A folding quadcopter's left arms each turn on a block in the frame's corner; the rear one is fitted upside down. Datum: arm root; x outboard, y toward mid-body, z toward the deck.

- Plates lie on z = 14, z = −19, x = 10 and y = −10. A gasket seats on the end at y = 36.
- M3 screws: (−13, −5.5) and (−3.5, 7.3) in both z faces; on x = 10 at (y, z) = (24, −14), (31, −14), (24, 10).
- On y = −10: M2.5 at x = −27.5, z = ±6.3; M4 arm lock at x = −19.5, z = 0, no leak path.
- Arm axis: 34.7° from x toward −y. Open, its ears butt square to it at the datum.
- Upright 5 mm pin at (17.4, 2.3), two bushes 7 × 5 long; fork opening 16, with two 0.9 mm washers.
- Folds 125.5°, then stops on the fork's flank: 15 mm off axis, 9 to 11 mm beyond the pin, where the ears begin 10 mm off mid-height.
- Sealed 8 mm lead way along the arm, 3.8 mm off axis, away from the pin.
- Butt 1,230 N, pin 1,000 N, lock 625 N.
- Outdoors; 240 a year.

The block takes a kilonewton or more at the ears and at the pin, in little room, so it is milled from 7075-T6.

It is an angle of two 6 mm walls along the side and end plates, joined by the slanting face on which the open arm butts. At the lock screw the end wall thickens to 11 mm. The M4 hole with its drill point goes about 9 mm deep, so it stays blind and lets no water in.

The knuckle is 14 mm high. With a 0.9 mm washer on each face it fills the 16 mm fork but for the glue and a little play. Its 7 mm bore takes a bush from each end, with 2 mm of metal round it. Pin load on the bushes is 1,000 / (5 × 10) = 20 MPa.

Beside the knuckle stands a stop 21 mm high. It reaches 10.5 mm from mid-height, so the folded arm's ears, which begin at 10 mm there, land on it by only 0.5 mm each: a thin bearing, for folding by hand. The lead way has a flared mouth for its seals.

CAD program (CadQuery, mm):

```python
"""Hinge block A."""

import math
import cadquery as cq

HALF_WIDTH, HALF_LENGTH = 55, 123  # over the covers and the power deck
ROOT_X, ROOT_Y = 45, 111  # where an arm's axis meets its hinge block
ARM_ANGLE = 34.7
PLATE_T = 2
BLOCK_NEAR, BLOCK_FAR = 14, 19  # from an arm's axis to the deck, and to the block's other face
BLOCK_H = BLOCK_NEAR + BLOCK_FAR
PITCH = {2: 0.4, 2.5: 0.45, 3: 0.5, 4: 0.7}
M3_DEPTH = 7  # of blind threads
PIVOT_U, PIVOT_V, FOLD = 13, 11.8, 125.5
BUSH_D = 7
KNUCKLE_R = 5.5
KNUCKLE_H = 14
STOP_H = 21
STOP_FACE = (9, 11)
BLOCK_WALL, BLOCK_PAD, BLOCK_END_X, BLOCK_END_Y, BLOCK_R = 6, 11, 12, 75, 3.5  # the pad keeps the lock's thread blind
BLOCK_BOLTS = [(32, 116.5), (41.5, 103.7)]  # upright M3, in both faces
BLOCK_SIDE = [(87, -14), (80, -14), (87, 10)]  # y, height over the arm's axis
LEAD_V = -3.8
LEAD_WAY = 8
LEAD_IN = 0.6
SLEEVE_W = 30
LOCK_X = 25.5
STUD_X = 17.5
STUD_Z = 6.3
LOCK_THREAD = 4
LOCK_THREAD_L = 5


def sin(angle):
    return math.sin(math.radians(angle))


def cos(angle):
    return math.cos(math.radians(angle))


def tan(angle):
    return math.tan(math.radians(angle))


def turned(point, angle, about=(0, 0)):
    x, y = point[0] - about[0], point[1] - about[1]
    return about[0] + x * cos(angle) - y * sin(angle), about[1] + x * sin(angle) + y * cos(angle)


def prism(points, bottom, height):
    """An upright prism on a closed outline. A point's third number is the radius of that corner."""
    solid = cq.Workplane("XY", origin=(0, 0, bottom)).polyline([p[:2] for p in points]).close().extrude(height)
    for x, y, r in [p for p in points if len(p) > 2]:
        solid = solid.edges(cq.selectors.NearestToPointSelector((x, y, bottom + height / 2))).fillet(r)
    return solid


def cylinder(at, way, d, height):
    return cq.Workplane(cq.Plane(at, normal=way)).circle(d / 2).extrude(height)


def drill_depth(thread, depth):
    return depth + 3 * PITCH[thread]


def tapped(block, at, way, thread, depth):
    """A blind tapped hole: the thread, the core beyond it and the drill's point."""
    core, deep = thread - PITCH[thread], drill_depth(thread, depth)
    point = cq.Solid.makeCone(core / 2, 0, core / 2 / tan(59), cq.Vector(at) + cq.Vector(way) * deep, cq.Vector(way))
    return block.cut(cylinder(at, way, thread, depth)).cut(cylinder(at, way, core, deep)).cut(cq.Workplane(obj=point))


def corner(u, v):
    """A point near the front left hinge, from the arm's root, along the body's axes."""
    return turned((u, v), -ARM_ANGLE)


def block_holes():
    """Tapped holes of a hinge block: mouth, way, thread, depth (None: through the wall)."""
    end = ROOT_Y - HALF_LENGTH + PLATE_T
    holes = [((x - ROOT_X, ROOT_Y - y, z), (0, 0, way), 3, M3_DEPTH) for x, y in BLOCK_BOLTS for z, way in ((BLOCK_NEAR, -1), (-BLOCK_FAR, 1))]
    holes += [((HALF_WIDTH - ROOT_X, ROOT_Y - y, z), (-1, 0, 0), 3, None) for y, z in BLOCK_SIDE]
    holes += [((STUD_X - ROOT_X, end, z), (0, 1, 0), 2.5, None) for z in (STUD_Z, -STUD_Z)]
    holes += [((LOCK_X - ROOT_X, end, 0), (0, 1, 0), LOCK_THREAD, LOCK_THREAD_L + 1)]
    return holes


def make_hinge_block_a():
    """Front left as drawn, rear left upside down. The origin is the arm's root."""
    end, side, tail, nose = ROOT_Y - HALF_LENGTH + PLATE_T, HALF_WIDTH - ROOT_X, ROOT_Y - BLOCK_END_Y, BLOCK_END_X - ROOT_X
    flank, pivot = SLEEVE_W / 2, (PIVOT_U, PIVOT_V)
    stop = [corner(*turned((PIVOT_U + u, flank), FOLD, pivot)) for u in STOP_FACE]  # the folded arm's ears rest here
    run_out = [stop[1], (side, stop[1][1] + stop[1][0] - side, BLOCK_R), (side, 22), (side - 2, 22), (side - 2, 14)]

    body = [(nose, end, 1), (end * tan(ARM_ANGLE), end), (side, side / tan(ARM_ANGLE)), (side, tail, 1), (side - BLOCK_WALL, tail, 1), (side - BLOCK_WALL, 19, BLOCK_R),
            (-14, end + BLOCK_PAD, BLOCK_R), (-22, end + BLOCK_PAD, 2), (-27, end + BLOCK_WALL, BLOCK_R), (nose, end + BLOCK_WALL, 1)]
    block = prism(body, -BLOCK_FAR, BLOCK_H)

    inner = PIVOT_V - KNUCKLE_R
    tangent = turned((corner(*pivot)[0] + KNUCKLE_R, corner(*pivot)[1]), 45, corner(*pivot))
    knuckle = [corner(-1, inner - 2 * BLOCK_R), corner(0, inner - 2 * BLOCK_R), (*corner(0, inner), BLOCK_R), corner(PIVOT_U, inner), tangent, *run_out]
    block = block.union(prism(knuckle, -KNUCKLE_H / 2, KNUCKLE_H))
    ears = [corner(-1, flank - 4), corner(0, flank - 4), (*corner(0, flank), BLOCK_R), stop[0], *run_out]
    block = block.union(prism(ears, -STOP_H / 2, STOP_H))

    foot = (*corner(*pivot), -KNUCKLE_H / 2)
    block = block.union(cylinder(foot, (0, 0, 1), 2 * KNUCKLE_R, KNUCKLE_H))
    block = block.cut(cylinder(foot, (0, 0, 1), BUSH_D, KNUCKLE_H))
    block = block.edges("%CIRCLE").filter(lambda e: e.IsClosed() and abs(e.radius() - BUSH_D / 2) < 0.01).chamfer(0.3)

    mouth, inward = (*corner(0, LEAD_V), 0), (*corner(-1, 0), 0)
    block = block.cut(cylinder(mouth, inward, LEAD_WAY, 16))
    lead_in = cq.Solid.makeCone(LEAD_WAY / 2 + LEAD_IN, LEAD_WAY / 2, LEAD_IN, cq.Vector(mouth), cq.Vector(inward))
    block = block.cut(cq.Workplane(obj=lead_in))

    for at, way, thread, depth in block_holes():
        if depth:
            block = tapped(block, at, way, thread, depth)
        else:
            block = block.cut(cylinder(at, way, thread, BLOCK_WALL + 4))
    return block


result = make_hinge_block_a()
```
